Inside a palm-sized quadcopter this piece separates the battery from the electronics and carries the camera's servo. x is right, y forward from the rotors' centre, z up from the floor.

- Battery below: top at z 16.65, from the tail to y 13.
- Lower hull: supports at z 16.8, at (±14.9, 0) and along y 16.45 to 17.45. Behind y -46 the hull halves leave a 1 mm gap above z 16.8.
- Main board above: underside z 20, 1.4 mm screws at (±8.2, 21.4) and (±8.2, -39.4).
- The board's battery header hangs through at y 14.7, 17.2 x 3.2, with blades at x ±6.8 reaching 5.2 rearward.
- Video board: top at z 10.4, to be held down at (±9.2, 25.6), over pilots in the hull. Its flex socket, 16.1 x 5.6 at (0, 33.2), has a latch to be reached from above while the servo is out.
- Leads: four on each side, and an aerial on the left, come up from the chin (the lower hull's front) at x 11 to 12 on either side, y 17 to 20.
- Servo: x -7.5 to 6.3, y 25.1 to 38.6, underside z 20.9. It slides in from the left, onto the link that tilts the camera. Ribs in the upper hull then close it in from above, in front and on the left.
- Hull walls: 12.1 to each side of the centre line, except at the side supports.

200,000 a year.

Only 3.35 mm lies between battery and main board, so the deck is a flat 1 mm ABS plate at z 16.8, 0.15 above the battery, with 3.2 mm bosses up to the board. It is moulded, parted in the plate, with everything drawn straight up or down.

Two ears are screwed to the side supports. The tail is trapped between the hull halves, so it needs no screws. Two posts run down to the video board and press it on its seats; one 12 mm screw through each holds both pieces.

The servo lies on two ribs with upstands behind it and a stop on its right. The left stays open for it to slide in.

A slot lets the header and its blades through. Three windows of 13 x 10 mm take out about 0.4 g.

The part in build123d (millimetres):

```python
"""Deck."""

import math
from build123d import *

WALL = 1.0
LEAST_DRAFT = 0.6  # on posts, ribs and deep walls
PLAY = 0.15  # a side, between mouldings
PILOT_D, CLEAR_D, BOSS_D = 1.1, 1.6, 3.2  # for thread-forming screws 1.4
LEAD_IN = 0.25
Z_DECK = 16.8
Z_TILT = 24
TAIL_Y, TAIL_R, TAIL_CORNER_R = -50.7, 66, 3.2
NOSE_Y = 60.2
NOSE_R = 35
NOSE_CORNER_R = 1.5
PLAN_HALF = 13.8
TAIL_STEP = (-45.9, -44.9)
SERVO_Y = 35.5
SERVO_L = 13.5
SERVO_T = 6.2
SERVO_X = (-7.5, 6.3)
CRADLE_XS = (-4.5, 3.5)
BELLY_HALF = 13.15
DECK_HALF, DECK_FRONT = 11.6, 37.2
DECK_SCREWS = [(14.9, 0), (-14.9, 0)]
DECK_WINDOWS, DECK_WINDOW = (-29, -15.5, -2), (13, 10)
DECK_NOTCH = (10.2, 16.6, 23)  # for the chin's leads: x from, y from, y to
LATCH_WINDOW = (6, 5)  # over the flex socket's latch
BOARD_T = 1.0
Z_MAIN = 20
MAIN_SCREWS = [(s * 8.2, y) for s in (1, -1) for y in (21.4, -39.4)]
Z_VIDEO = 9.4
VIDEO_SCREWS = [(9.2, 25.6), (-9.2, 25.6)]
FLEX_SOCKET_Y = 33.2
PACK_FRONT = 13
BLADE_X = 6.8
BLADE_T = 0.6
BLADE_L = 5.2
HEADER_T = 3.2
SERVO_FRONT = SERVO_Y + SERVO_T / 2
HEADER_Y = PACK_FRONT + 0.1 + HEADER_T / 2


def tan(degrees):
    return math.tan(math.radians(degrees))


def span(x0, x1, y0, y1, z0, z1):
    """A block between two corners."""
    return Solid.make_box(abs(x1 - x0), abs(y1 - y0), abs(z1 - z0), Plane((min(x0, x1), min(y0, y1), min(z0, z1))))


def rib(x0, x1, y0, y1, tip, root, draft=LEAST_DRAFT):
    """A rib of this plan at its tip, which thickens toward its root."""
    grow = abs(root - tip) * tan(draft)
    with BuildPart() as wall:
        for z, more in ((tip, 0), (root, 2 * grow)):
            with BuildSketch(Plane.XY.offset(z)):
                with Locations(((x0 + x1) / 2, (y0 + y1) / 2)):
                    Rectangle(abs(x1 - x0) + more, abs(y1 - y0) + more)
        loft(ruled=True)
    return wall.part


def post(x, y, d, tip, root, draft=LEAST_DRAFT):
    """A round post of diameter d at its tip, which thickens toward its root."""
    return Solid.make_cone(d / 2, d / 2 + abs(root - tip) * tan(draft), abs(root - tip), Plane((x, y, tip), z_dir=(0, 0, root - tip)))


def pin(x, y, d, z0, z1):
    return Solid.make_cylinder(d / 2, abs(z1 - z0), Plane((x, y, min(z0, z1))))


def pilot(x, y, mouth, floor, d=PILOT_D, draft=LEAST_DRAFT):
    """A pilot hole with its lead-in; it has its size halfway down."""
    deep = abs(floor - mouth)
    lean = deep / 2 * tan(draft)
    with BuildPart() as hole:
        with BuildSketch(Plane.XZ):
            Polygon((0, 0), (d / 2 + LEAD_IN, 0), (d / 2 + lean, LEAD_IN), (d / 2 - lean, deep), (0, deep), align=None)
        revolve(axis=Axis.Z)
    return Plane((x, y, mouth), z_dir=(0, 0, floor - mouth)) * hole.part


def fuselage_plan(wall, more=0.0):
    """The arcs of tail and nose."""
    half, tail, nose = PLAN_HALF - wall, TAIL_R - wall, NOSE_R - wall + more
    rear, front = TAIL_Y + TAIL_R - math.sqrt(tail**2 - half**2), NOSE_Y - NOSE_R + math.sqrt(nose**2 - half**2)
    with BuildSketch() as plan:
        with BuildLine():
            ThreePointArc((-half, rear), (0, TAIL_Y + wall), (half, rear))
            Line((half, rear), (half, front))
            ThreePointArc((half, front), (0, NOSE_Y - wall + more), (-half, front))
            Line((-half, front), (-half, rear))
        make_face()
        fillet(plan.vertices().group_by(Axis.Y)[0], TAIL_CORNER_R - wall)
        fillet(plan.vertices().group_by(Axis.Y)[-1], max(NOSE_CORNER_R - wall, 0.4))
    return plan.sketch


top, rear, seat = Z_DECK + WALL, SERVO_FRONT - SERVO_L - PLAY, Z_TILT - SERVO_T / 2
with BuildPart() as deck:
    with BuildSketch(Plane.XY.offset(Z_DECK)):
        with Locations((0, (TAIL_Y + DECK_FRONT) / 2)):
            RectangleRounded(2 * DECK_HALF, DECK_FRONT - TAIL_Y, 2.5)
        with Locations((0, TAIL_STEP[0] - 0.1)):  # the tail lies between the hull halves
            Rectangle(2 * BELLY_HALF, 10, align=(Align.CENTER, Align.MAX))
        add(fuselage_plan(0.1), mode=Mode.INTERSECT)
        SlotCenterToCenter(2 * DECK_SCREWS[0][0], BOSS_D + 0.8)
        with Locations(*[(0, y) for y in DECK_WINDOWS]):
            RectangleRounded(*DECK_WINDOW, 2, mode=Mode.SUBTRACT)
        with Locations((sum(CRADLE_XS) / 2, FLEX_SOCKET_Y - 1)):
            RectangleRounded(*LATCH_WINDOW, 1, mode=Mode.SUBTRACT)
        with Locations((0, HEADER_Y)):
            RectangleRounded(2 * BLADE_X + 4, HEADER_T + 0.3, 0.2, mode=Mode.SUBTRACT)
            with GridLocations(2 * BLADE_X, 1, 2, 1):  # its blades go down through these
                Rectangle(BLADE_T + 1, HEADER_T / 2 + BLADE_L + 0.4, align=(Align.CENTER, Align.MAX), mode=Mode.SUBTRACT)
        with Locations(*[(s * (DECK_NOTCH[0] + 2), (DECK_NOTCH[1] + DECK_NOTCH[2]) / 2) for s in (1, -1)]):
            RectangleRounded(4, DECK_NOTCH[2] - DECK_NOTCH[1], 1, mode=Mode.SUBTRACT)
    extrude(amount=WALL)
    add([post(x, y, BOSS_D, Z_MAIN, top) for x, y in MAIN_SCREWS])
    add([post(x, y, BOSS_D + 0.2, Z_VIDEO + BOARD_T, Z_DECK) for x, y in VIDEO_SCREWS])  # press the video board on its bosses
    # the servo's cradle, open to the left: the servo slides along it onto the link
    for x in CRADLE_XS:
        add(rib(x - WALL / 2, x + WALL / 2, rear - WALL, DECK_FRONT - 0.5, seat, top))
        add(span(x - WALL / 2, x + WALL / 2, rear - WALL, rear, seat, seat + 2.5))
    add(rib(SERVO_X[1] + PLAY, SERVO_X[1] + PLAY + WALL, rear + 2.5, rear + 6, seat + 2.5, top))
    add([pilot(x, y, Z_MAIN, Z_DECK) for x, y in MAIN_SCREWS], mode=Mode.SUBTRACT)
    add([pin(x, y, CLEAR_D, Z_VIDEO, top) for x, y in DECK_SCREWS], mode=Mode.SUBTRACT)
    add([post(x, y, CLEAR_D - 0.1, Z_VIDEO + BOARD_T, top) for x, y in VIDEO_SCREWS], mode=Mode.SUBTRACT)

result = deck.part
```
